- Carries a motor driver upright beside a robot's chassis, facing outward. One is needed on each side of the vehicle, turned half round.
- Datum: the middle of the panel's outer face, at the base plate's top.
- Base plate: M5 threads 17 mm inboard, 95 mm to either side.
- Driver: 0.9 kg, 160 mm long, 90 mm high, centred 74 mm up; M4 screws at ±35 mm along and ±52 mm up and down from its middle.
- A clip for the wheel motor's leads, on an M4 screw, 107 mm toward the vehicle's front and 128 mm up.
- The cover's roof is 192 mm above the base plate.
- Once it is fitted, the panel's back can't be reached.
- 1,200 a year.

The back is out of reach, so every thread has to be in the panel already. Clinch nuts do that in thin sheet, and I choose 2 mm mild steel, laser-cut, bent once and zinc plated.

The upright face is 230 mm long and 156 mm high, which takes the driver's four nuts and the clip's, and stays 36 mm under the roof. A 28 mm foot turns inboard to the base plate's threads, with 5.5 mm holes for the screws.

The clip belongs at the front on both sides of the vehicle, and the panel is turned round between them. So I cut its 5.4 mm nut hole at both ends, 107 mm each way, and use the front one. That makes one part for left and right, at the price of an empty hole.

The model, in CadQuery:

```python
"""Drive panel."""

import cadquery as cq

SIDES = (1, -1)
CLEAR = {3: 3.4, 4: 4.5, 5: 5.5, 6: 6.6, 8: 9, 10: 11, 12: 13.5}
CLINCH_HOLE = 5.4


def grid(dx, dy):
    return [(i * dx / 2, j * dy / 2) for i in SIDES for j in SIDES]


SHEET_T = 2
PANEL_L = 230
PANEL_H = 156
PANEL_FOOT = 28
PANEL_SCREW = (17, 95)
AMP_Z = 74
AMP_SCREWS = grid(70, 104)
PANEL_CLIP = (107, 128)

BEND = 2 * SHEET_T  # outer radius, with an inner radius of one thickness
AMP_NUTS = [(u, AMP_Z + v) for u, v in AMP_SCREWS]
CLIP_NUTS = [(s * PANEL_CLIP[0], PANEL_CLIP[1]) for s in SIDES]  # a panel uses its front one

panel = (
    cq.Workplane("XZ")
    .moveTo(0, PANEL_H)
    .lineTo(0, BEND)
    .tangentArcPoint((-BEND, 0), relative=False)
    .lineTo(-PANEL_FOOT, 0)
    .lineTo(-PANEL_FOOT, SHEET_T)
    .lineTo(-BEND, SHEET_T)
    .tangentArcPoint((-SHEET_T, BEND), relative=False)
    .lineTo(-SHEET_T, PANEL_H)
    .close()
    .extrude(PANEL_L / 2, both=True)
)

foot_holes = (
    cq.Workplane("XY")
    .pushPoints([(-PANEL_SCREW[0], s * PANEL_SCREW[1]) for s in SIDES])
    .circle(CLEAR[5] / 2)
    .extrude(SHEET_T)
)
nut_holes = (
    cq.Workplane("YZ")
    .pushPoints(AMP_NUTS + CLIP_NUTS)
    .circle(CLINCH_HOLE / 2)
    .extrude(-SHEET_T)
)

result = panel.cut(foot_holes).cut(nut_holes)
```
